A screen or keyboard arm is screwed to the side of a machine whose skin is only 2 mm steel. I need something behind that skin to take the screws and spread the load.

Measure from the middle of the four M5 screws. They sit 19 mm to each side and 13 mm up and down, are 16 mm long, and pass through the 6 mm arm and the skin first. The arm's lower edge bears on the skin 26 mm below the middle. The worst case is someone leaning on the keyboard with 150 N, 310 mm in front of the screws and 200 mm out from the skin. Toward the front, a folded face leaves you 39 mm on half of the plates and 37 mm on the others. Nobody can reach behind with a spanner once the machine is closed. That makes 240 a year.

Two millimetres of skin can't hold these threads, and loose nuts can't be reached, so this is a tapped plate welded behind the skin. S235 welds to it directly. The plate is laser-cut, 56 x 110 x 8 mm, with four M5 threads. The screws have 8 mm left after arm and skin, and the plate uses all of it.

Leaning twists the arm outward with 150 × 0.2 = 30 N m. The upper two screws pull over the arm's lower edge, 39 mm below them, with about 30 / 0.039 / 2 = 385 N each. The 310 mm lever also turns the arm along the skin: 46.5 N m on four screws 23 mm from the middle is about 505 N of shear each. Both are light for M5.

The same twist pushes that lower edge into the skin. The plate therefore runs 85 mm below the middle and only 25 above it, so the push lands on 8 mm of steel and spreads down the skin. Its half width of 28 mm clears the folded face.

The model, in FreeCAD:

```python
"""Nut plate. The origin is the middle of the four screws, on the face that lies against the skin; y points down and z into the machine."""

import FreeCAD as App
import Part
from FreeCAD import Vector

ARM_Y = (-828, -790)
ARM_PITCH = 26
NUT_PLATE = 8

half = (ARM_Y[1] - ARM_Y[0]) / 2
plate = Part.makeBox(2 * (half + 9), 85 + 25, NUT_PLATE, Vector(-half - 9, -25, 0))
plate = plate.makeFillet(3, [e for e in plate.Edges if e.BoundBox.ZLength > NUT_PLATE / 2])

holes = [
    Part.makeCylinder(5 / 2, NUT_PLATE, Vector(x, y, 0))
    for x in (-half, half)
    for y in (-ARM_PITCH / 2, ARM_PITCH / 2)
]
plate = plate.cut(holes)

result = plate
Part.show(result)
```
